Please design the left running wheel of a 350 g toy robot. It rolls freely ahead and locks when pushed back; nothing drives it.

All sizes are from the axle's centre, and outward from the fixed cover on the wheel's inner side. The steel axle is 3 mm thick. A fixed wall stands 7.55 mm out. A soft tyre, 26 mm outside, 21.9 mm in the bore and 5.6 mm wide, is stretched on. On the cover hangs a pawl, 2.4 mm wide, from 0.45 to 2.85 mm out. It pivots 5.6 mm below the axle on a 3 mm peg that reaches 2.9 mm out, and its tip, 6 mm from the pivot and toward the robot's rear, falls by its own weight to a radius of 9.8 mm.

In a turn one wheel may carry the whole weight and lock. That puts 45 N mm on the wheel. Household dust gets in. We build 100,000 robots a year.

Wheel and ratchet can be one piece: a cup with the teeth inside, where the tyre's rim shields them. It is moulded in ABS, and the teeth run along the pull, so they cost no slide.

Twelve saw teeth rise from a radius of 9.9 to 8.8 mm, with a radial face for the pawl. The tip overlaps that face by 1 mm. A lead-in at the teeth's open end leaves 2.1 mm² of contact. The pawl pushes along the line from its peg to its tip, which passes 5.1 mm from the axle's centre, so its thrust is 45 / 5.1 = 8.8 N. Even with all of it on the face, that is 4.2 MPa, a small load for ABS. The price of such coarse teeth is that the wheel can roll back by up to 30 degrees, 6.8 mm of tread, before it locks.

The recess is 2.9 mm deep, and the 1.3 mm web behind it keeps the pawl on its peg. The rim's radius of 11.2 mm stretches the tyre by 0.25 mm, and a flange of 11.9 mm stops it on one side. The bore is 3.2 mm. The hub is 7.1 mm long and shares 0.45 mm of end play between cover and wall. The teeth are handed, so the other side needs a mirrored wheel.

The model, in CadQuery:

```python
"""Left wheel."""

import math
import cadquery as cq

RIB_DRAFT = 0.6
PLAY = 0.2                      # of the bore on the steel axle, in diameter
AXLE_D = 3
RATCHET_TEETH = 12
RATCHET_TIP = 8.8
RATCHET_ROOT = 9.9
RIM_R = 11.2
WHEEL_W = 6.8
PAWL_DROP = 5.6
PAWL_REACH = 6


def polar(r, degrees):
    return r * math.cos(math.radians(degrees)), r * math.sin(math.radians(degrees))


def pin(d, a, b, draft=RIB_DRAFT):
    """A round of diameter d at level a, drafted to level b."""
    r = d / 2 - abs(b - a) * math.tan(math.radians(draft))
    return cq.Workplane(obj=cq.Solid.makeCone(d / 2, r, abs(b - a), cq.Vector(a, 0, 0), cq.Vector(b - a, 0, 0)))


PAWL_TIP_R = RATCHET_ROOT - 0.1
PAWL_TIP_WAY = math.degrees(math.acos((PAWL_DROP ** 2 + PAWL_TIP_R ** 2 - PAWL_REACH ** 2) / (2 * PAWL_DROP * PAWL_TIP_R))) - 90


def ratchet_room():
    pitch = 360 / RATCHET_TEETH
    teeth = [polar(r, PAWL_TIP_WAY + 1 + k * pitch + more) for k in range(RATCHET_TEETH) for r, more in ((RATCHET_ROOT, 0), (RATCHET_TIP, 0), (RATCHET_TIP, 4))]
    lead_in = pin(2 * RATCHET_ROOT + 0.3, 0, 0.8, 58)
    return cq.Workplane("YZ").polyline(teeth).close().extrude(2.9).union(lead_in).cut(pin(5.4, 4, -1))


def make_left_wheel():
    """A cup with saw teeth inside; the pawl lets it roll forward only. Here x runs outward from the wheel's inner face, 0.25 mm out from the cover, and -y is ahead."""
    bore = (AXLE_D + PLAY) / 2
    profile = [
        (0, bore), (0, RIM_R + 0.7), (0.9, RIM_R + 0.7), (0.9, RIM_R + 0.03),
        (WHEEL_W - 0.5, RIM_R - 0.03), (WHEEL_W - 0.1, RIM_R - 0.4), (WHEEL_W - 0.1, RIM_R - 1.3), (4.2, RIM_R - 1.4),
        (4.2, 2.8), (WHEEL_W + 0.3, 2.7), (WHEEL_W + 0.3, bore + 0.3), (WHEEL_W, bore + 0.07),
    ]
    return (
        cq.Workplane("XY")
        .polyline(profile).close()
        .revolve(360, (0, 0, 0), (1, 0, 0))
        .cut(ratchet_room())
    )


result = make_left_wheel()
```
